We need the piece that closes an encoder's bearing housing and positions its optics. Zero is the housing's rear face, plus is rearward; mm.

- Housing: recess 37.2 H7, free 2.1 deep; M2.5 threads at radius 22, 90/210/330°; 2.6 dowel hole at radius 26.3, 270°.
- Rear bearing, flush at 0: outer ring 32/27.4, to be retained. Turning circlip: 21.5 across, 2 high. Shaft: 15.
- Disc: 45 across, front face at 15. Its hub and the shim under it are up to 17 across from 5.5, 23 from 12.
- Light axis: radius 19, 60°. Mask 10 × 1, rear face at 14.9, set by hand. Lamp 8 across, rim 9 × 0.8, from 5 to 13; two wires to the board's rear.
- Detector board: 58 across, at 19; M2.5 posts at radius 26, 30/150/270°; 2.5 dowels at radius 26.3, 120/300°.

The bearing pushes with up to 215 N. Surrounding cover: 62.6 bore. 10,000 a year.

One A380 die casting does all of this, so bearing, mask and board share one piece of metal. It is a cup whose cores all pull along the axis; foot and pilot are then turned, and the holes drilled from both sides.

The pilot is 37.17, a close fit in the recess, and its 32.6 bore clears the outer ring. A relief 25 across and 2.6 deep clears the circlip, so the base touches the outer ring only. The shaft passes the floor with 0.2 a side, which keeps bearing grease from the disc.

The lamp enters its 8.1 bore from the front and stops on its rim. The mask's nest is 10.2 across and 0.5 deep: 0.1 a side to set it true, with its face left proud for gauging.

The board lies on the rim and shuts the disc's room. The lamp's wires run in a slot under the floor and up an outside channel, so that room stays closed. Three screws share 215 N, about 72 N each.

The model, in CadQuery:

```python
"""Optical base."""

import math
import cadquery as cq

EDGE = 0.3  # broken edges of the turned pieces
SHAFT_D = 15
BEARING_W = 9
FRONT_BEARING_Z = 9
SPACER_L = 16
SNAP_RECESS_D = 37.2  # H7, cut with the bearing bore: it centres the optical base
REAR_BEARING_Z = FRONT_BEARING_Z + BEARING_W + SPACER_L
HOUSING_END = REAR_BEARING_Z + BEARING_W
THREAD_D, THREAD_PITCH = 2.5, 0.45
TAP_DRILL = THREAD_D - THREAD_PITCH
TAP_DEPTH, DRILL_DEPTH = 7, 8
TAP_MOUTH_D = 3
SCREW_ANGLES = (90, 210, 330)  # cover and retainer screws, from +x
POST_ANGLES = (30, 150, 270)
DOWEL_D = 2.5
DOWEL_FIT, DOWEL_FIT_DEPTH = 2.48, 4.5  # reamed
DOWEL_DRILL, DOWEL_DRILL_DEPTH = 2.3, 5.2
DOWEL_R, DOWEL_ANGLES, CLOCK_ANGLE = 26.3, (120, 300), 270
POST_R = 26
BOARD_D = 58
BASE_L = 19  # the optical base, from the housing to the detector board
DETECTOR_Z = HOUSING_END + BASE_L
HEAD_ANGLE, TRACK_R = 60, 19  # the middle of the beam
DISC_T = 1.1
ARRAY_T = 2
ARRAY_CLEAR = 0.9
MASK_D, MASK_T = 10, 1
OPTICAL_GAP = 0.1  # within 0.02, from the mask's face to the hub's seat
DISC_Z = DETECTOR_Z - ARRAY_T - ARRAY_CLEAR - DISC_T
MASK_Z = DISC_Z - OPTICAL_GAP - MASK_T
LAMP_L = 8
LAMP_RIM_T = 0.8
LAMP_Z = MASK_Z - 0.9 - LAMP_L
BASE_D, BASE_BORE, BASE_FLOOR = BOARD_D, 54, 5  # the detector board lies on its rim, and shuts the room
BASE_DRAFT, BASE_BORE_DRAFT, BASE_FOOT_EDGE = 1.5, 2.6, 0.6
BASE_CORNER_R, BASE_FLOOR_R = 1.5, 0.8
BASE_PILOT_D, BASE_PILOT_BORE, BASE_PILOT_L = SNAP_RECESS_D - 0.03, 32.6, 1.6
BASE_RELIEF_D, BASE_RELIEF_L = 25, 2.6  # over the circlip: the base bears on the outer ring only
BASE_SHAFT_HOLE = SHAFT_D + 0.4  # a narrow gap keeps the bearing's grease from the disc
RETAINER_SCREW_R, RETAINER_HOLE = 22, 2.9
BASE_BOSS_D, CHANNEL_BOSS_D, HOLDER_W = 5.2, 8.4, 12.8
HOLDER_BORE, HOLDER_RIM_BORE = 8.1, 9.2
NEST_D, NEST_DEPTH = MASK_D + 0.2, 0.5  # leaves room to set the mask true to the shaft's axis before its glue is cured
CHANNEL_R, CHANNEL_W = 28.4, 4.4  # the lamp's wires run under the floor and up the outside
WIRE_SLOT_W, WIRE_SLOT_DEPTH = 4, 2.4
NEST_FLOOR, LAMP_SEAT = MASK_Z - HOUSING_END, LAMP_Z + LAMP_RIM_T - HOUSING_END
HOLDER_TOP = NEST_FLOOR + NEST_DEPTH


def slope(degrees):
    return math.tan(math.radians(degrees))


def polar(radius, degrees):
    return radius * math.cos(math.radians(degrees)), radius * math.sin(math.radians(degrees))


def turned(*corners):
    """A turned piece from the (radius, z) corners of its half section."""
    return cq.Workplane("XZ").polyline(corners).close().revolve(360, (0, 0, 0), (0, 1, 0))


POSTS = [polar(POST_R, angle) for angle in POST_ANGLES]
RETAINER_SCREWS = [polar(RETAINER_SCREW_R, angle) for angle in SCREW_ANGLES]
BOARD_DOWELS, CLOCK_DOWEL = [polar(DOWEL_R, angle) for angle in DOWEL_ANGLES], polar(DOWEL_R, CLOCK_ANGLE)
HEAD_AT = polar(TRACK_R, HEAD_ANGLE)
BASE_FOOT_R = BASE_D / 2 + BASE_L * slope(BASE_DRAFT)


def radial_strip(radius, degrees, width, z=0):
    """A round-ended strip that runs outward from a place."""
    plane = cq.Plane((*polar(radius + BASE_D / 4, degrees), z), (*polar(1, degrees), 0), (0, 0, 1))
    return cq.Workplane(plane).slot2D(BASE_D / 2 + width, width)


def room_margin(point, outward, top, floor, rounded):
    """The drafted section between the room's upright core and its wall, at a point of the core"""
    plane = cq.Plane((*point, 0), (*polar(1, outward), 0), (*polar(1, outward - 90), 0))
    wide = BASE_CORNER_R + (top - HOLDER_TOP) * slope(BASE_BORE_DRAFT)
    narrow = BASE_CORNER_R + (floor - HOLDER_TOP) * slope(BASE_BORE_DRAFT)
    section = cq.Workplane(plane).moveTo(0, top).lineTo(0, floor)
    if rounded:
        tangent = BASE_FLOOR_R / slope((90 + BASE_BORE_DRAFT) / 2)
        rise, run = polar(tangent, BASE_BORE_DRAFT)
        section = section.lineTo(narrow - tangent, floor).tangentArcPoint((narrow + run, floor + rise), relative=False)
    else:
        section = section.lineTo(narrow, floor)
    return section.lineTo(wide, top).close()


def base_room(top, floor, holder):
    """One storey of the disc's room, between the bosses; the lamp's holder stands in the lower one"""
    lean = (BASE_L - HOLDER_TOP) * slope(BASE_BORE_DRAFT)
    reach = BASE_BORE / 2 - lean - BASE_CORNER_R  # from the axis to the centres of the corners

    bosses = [(angle, POST_R, BASE_BOSS_D / 2 + lean) for angle in POST_ANGLES]
    bosses += [(angle, DOWEL_R, BASE_BOSS_D / 2 + lean) for angle in DOWEL_ANGLES]
    if holder:
        bosses.append((HEAD_ANGLE, TRACK_R, HOLDER_W / 2))
    else:
        bosses.append((HEAD_ANGLE, CHANNEL_R, CHANNEL_BOSS_D / 2 + lean))

    # half: from a boss's middle to its corners, seen from the axis; inward: from a corner to the boss
    places = []
    for angle, radius, boss in sorted(bosses):
        ring = boss + BASE_CORNER_R
        if holder and angle == HEAD_ANGLE:
            half, inward = math.degrees(math.asin(ring / reach)), 90
        else:
            x = (reach**2 + radius**2 - ring**2) / (2 * radius)
            y = math.sqrt(reach**2 - x**2)
            half, inward = math.degrees(math.atan2(y, x)), math.degrees(math.atan2(y, radius - x))
        places.append((angle, radius, ring, half, inward))

    def margin(point, outward):
        return room_margin(point, outward, top, floor, holder)

    core = cq.Workplane("XY", origin=(0, 0, floor)).moveTo(*polar(reach, places[0][0] - places[0][3]))
    pieces = []
    for i, (angle, radius, ring, half, inward) in enumerate(places):
        first, last = polar(reach, angle - half), polar(reach, angle + half)
        near, far = first, last
        straight = holder and angle == HEAD_ANGLE
        if straight:
            spread = math.degrees(math.atan2(ring, radius))
            near, far = [polar(math.hypot(radius, ring), angle + side) for side in (-spread, spread)]
            length = math.sqrt(reach**2 - ring**2) - radius
            pieces.append(margin(near, angle + 90).extrude(length))
            pieces.append(margin(last, angle - 90).extrude(length))
            core = core.lineTo(*near)
        core = core.threePointArc(polar(radius - ring, angle), far)
        if straight:
            core = core.lineTo(*last)

        # the two corners, and the side of the boss between them
        pieces.append(margin(first, angle - half).revolve(half + inward, (0, 0, 0), (0, 1, 0)))
        pieces.append(margin(far, angle - inward).revolve(2 * inward, (ring, 0, 0), (ring, 1, 0)))
        pieces.append(margin(last, angle - inward).revolve(half + inward, (0, 0, 0), (0, 1, 0)))

        # the wall as far as the next boss
        following = places[(i + 1) % len(places)]
        start, end = angle + half, following[0] - following[3]
        if end < start:
            end += 360
        core = core.threePointArc(polar(reach, (start + end) / 2), polar(reach, end))
        if angle == HEAD_ANGLE:
            wall = margin(polar(reach, end), end).revolve(end - start, (-reach, 0, 0), (-reach, -1, 0))
        else:
            wall = margin(polar(reach, start), start).revolve(end - start, (-reach, 0, 0), (-reach, 1, 0))
        pieces.append(wall)

    core = core.close().extrude(top - floor)
    return cq.Workplane(obj=core.val().fuse(*[piece.val() for piece in pieces]).clean())


def base_body():
    """The cup of the optical base, as the die leaves it"""
    channel = cq.Solid.makeLoft(
        [
            radial_strip(CHANNEL_R, HEAD_ANGLE, CHANNEL_W + 2 * BASE_L * slope(BASE_DRAFT), BASE_L).val(),
            radial_strip(CHANNEL_R, HEAD_ANGLE, CHANNEL_W).val(),
        ],
        True,
    )
    return (
        turned((0, 0), (BASE_FOOT_R, 0), (BASE_D / 2, BASE_L), (0, BASE_L))
        .cut(base_room(BASE_L, HOLDER_TOP, holder=False))
        .cut(base_room(HOLDER_TOP, BASE_FLOOR, holder=True))
        .cut(cq.Workplane(obj=channel))
    )


edge = turned(
    (BASE_FOOT_R - BASE_FOOT_EDGE, 0), (BASE_FOOT_R + BASE_FOOT_EDGE, 0), (BASE_FOOT_R + BASE_FOOT_EDGE, 2 * BASE_FOOT_EDGE))
outer, inner = BASE_PILOT_D / 2, BASE_PILOT_BORE / 2
pilot = turned(
    (inner, 0), (inner, EDGE - BASE_PILOT_L), (inner + EDGE, -BASE_PILOT_L), (outer - EDGE, -BASE_PILOT_L), (outer, EDGE - BASE_PILOT_L), (outer, 0))
bore = turned(
    (0, 0), (BASE_RELIEF_D / 2, 0), (BASE_RELIEF_D / 2, BASE_RELIEF_L), (BASE_SHAFT_HOLE / 2 + EDGE, BASE_RELIEF_L),
    (BASE_SHAFT_HOLE / 2, BASE_RELIEF_L + EDGE), (BASE_SHAFT_HOLE / 2, BASE_FLOOR), (0, BASE_FLOOR))
base = base_body().cut(edge).union(pilot).cut(bore)

# the lamp goes in from the front, and the mask covers its bore
base = (
    base.copyWorkplane(cq.Workplane("XY", origin=(0, 0, BASE_L)))
    .pushPoints([HEAD_AT])
    .cboreHole(HOLDER_BORE, NEST_D, BASE_L - NEST_FLOOR)
)
lamp_rim = cq.Workplane("XY", origin=(*HEAD_AT, -BASE_PILOT_L)).circle(HOLDER_RIM_BORE / 2).extrude(LAMP_SEAT + BASE_PILOT_L)
base = base.cut(lamp_rim).cut(radial_strip(TRACK_R, HEAD_ANGLE, WIRE_SLOT_W).extrude(WIRE_SLOT_DEPTH))

base = (
    base.copyWorkplane(cq.Workplane("XY", origin=(0, 0, BASE_FLOOR)))
    .pushPoints(RETAINER_SCREWS)
    .hole(RETAINER_HOLE, BASE_FLOOR)
)
base = (
    base.copyWorkplane(cq.Workplane("XY", origin=(0, 0, BASE_L)))
    .pushPoints(POSTS)
    .cskHole(THREAD_D, TAP_MOUTH_D, 90, TAP_DEPTH)
    .pushPoints(POSTS)
    .hole(TAP_DRILL, DRILL_DEPTH)
    .pushPoints(BOARD_DOWELS)
    .cskHole(DOWEL_FIT, DOWEL_D + 2 * EDGE, 90, DOWEL_FIT_DEPTH)
    .pushPoints(BOARD_DOWELS)
    .hole(DOWEL_DRILL, DOWEL_DRILL_DEPTH)
)
base = (
    base.copyWorkplane(cq.Workplane(cq.Plane((*CLOCK_DOWEL, 0), (1, 0, 0), (0, 0, -1))))
    .pushPoints([(0, 0)])
    .cskHole(DOWEL_FIT, DOWEL_D + 2 * EDGE, 90, DOWEL_FIT_DEPTH)
    .pushPoints([(0, 0)])
    .hole(DOWEL_DRILL, DOWEL_DRILL_DEPTH)
)

result = base
```
